A drone's flight camera hangs between two side plates, and this piece sits in each plate to hold and cushion it.

- Plate: 2 mm thick. Its opening leans 17.5° from upright, with its lower end towards the drone's nose. Measured from the pivot hole, with y up along the opening's middle line, it has corners (±2, 2.7) R2.2, (±2.9, -2.4) R3.5, (±5.4, -6.7) R2.2 and (0, -8.8) R4.
- The plates' inner faces are 21 mm apart; cameras are 19 or 20 mm wide.
- Cameras have M2 side screws: either one a side, or two a side 5.6 mm apart.
- With two screws, the camera turns about the upper one through 45°, from 5° down to 40° up, which is evenly about the opening's middle line. With one, it must hold its place at the end of that travel.
- Tilt is set by hand and must hold in flight, at nearly ten times gravity.
- The same piece serves left and right, and goes in from outside without tools or glue.
- 10,000 a year.

It has to snap in, cushion and grip a screw, so it is a soft grommet moulded in TPU.

From outside to inside there is a flange 1.5 mm thick that overlaps the opening by 0.8 mm, a 2 mm plug that fills it, and a barb that spreads 0.4 mm behind the plate. The barb's end is chamfered to lead it in, and it is soft enough to strip from the mould.

The barb is 0.75 mm thick. Two of them leave 21 - 1.5 = 19.5 mm, midway between the camera widths. A 20 mm body is squeezed by 0.25 mm a side, and the screws draw the plates in on a 19 mm one.

The arc slot has a 5.6 mm radius and is 1.6 mm wide, tight on an M2 screw. A round 2.2 mm eye at each end lets a single screw sit there and turn without wandering along the slot. The shape is symmetric, so it suits either side.

CAD program (build123d, mm):

```python
"""Camera insert. A soft grommet: its flange lies on the outside of the side plate, and its barb snaps out behind it and bears on the camera."""

from build123d import *

SIDE_T = 2
M2_CLEAR = 2.2
DRAFT = 1.5  # degrees, on the moulded pieces
CAMERA_WIDTHS = (19, 20)
CAGE_INSIDE = 21
INSERT_PLUG = [(0, 2.7, 0), (2, 2.7, 2.2), (2.9, -2.4, 3.5), (5.4, -6.7, 2.2), (0, -8.8, 4)]  # the seat under the flange
INSERT_LIP, INSERT_FLANGE_T, INSERT_EDGE = 0.8, 1.5, 0.5
INSERT_BARB, INSERT_BARB_T = 0.4, (CAGE_INSIDE - sum(CAMERA_WIDTHS) / 2) / 2  # the barbs stand midway between the two widths, and give to either
TILT_RADIUS, TILT_RANGE = 5.6, 45  # from 5 degrees down to 40 up
TILT_SLOT_W = 1.6  # tight on an M2 screw, so that one in an eye stays there


def whole(half):
    """The corners of a symmetric outline, from its half. A sharp corner on the centre line is a straight edge."""
    right = [c for c in half if c[0] or c[2:] != (0,)]
    return right + [(-c[0], *c[1:]) for c in reversed(half) if c[0]]


def rounded(corners):
    """A sketch through the corners, each rounded by its radius."""
    with BuildSketch() as sketch:
        with BuildLine():
            FilletPolyline(*[c[:2] for c in corners], radius=[c[2] for c in corners], close=True)
        make_face()
    return sketch.sketch


TILT_ARC = CenterArc((0, 0), TILT_RADIUS, -90 - TILT_RANGE / 2, TILT_RANGE)

plug = rounded(whole(INSERT_PLUG))
with BuildPart() as part:
    with BuildSketch():
        offset(plug, INSERT_LIP)
    extrude(amount=INSERT_FLANGE_T, taper=DRAFT)
    fillet(part.faces().sort_by(Axis.Z)[-1].edges(), INSERT_EDGE)
    extrude(plug, SIDE_T, dir=(0, 0, -1))
    with BuildSketch(Plane.XY.offset(-SIDE_T)):
        offset(plug, INSERT_BARB)
    extrude(amount=-INSERT_BARB_T)
    chamfer(part.faces().sort_by(Axis.Z)[0].edges(), INSERT_BARB)
    # The upper hole, and the arc slot with a round eye at each end
    with BuildSketch():
        with Locations((0, 0), TILT_ARC @ 0, TILT_ARC @ 1):
            Circle(M2_CLEAR / 2)
        SlotArc(TILT_ARC, TILT_SLOT_W)
    extrude(amount=2 * SIDE_T, both=True, mode=Mode.SUBTRACT)

result = part.part
```
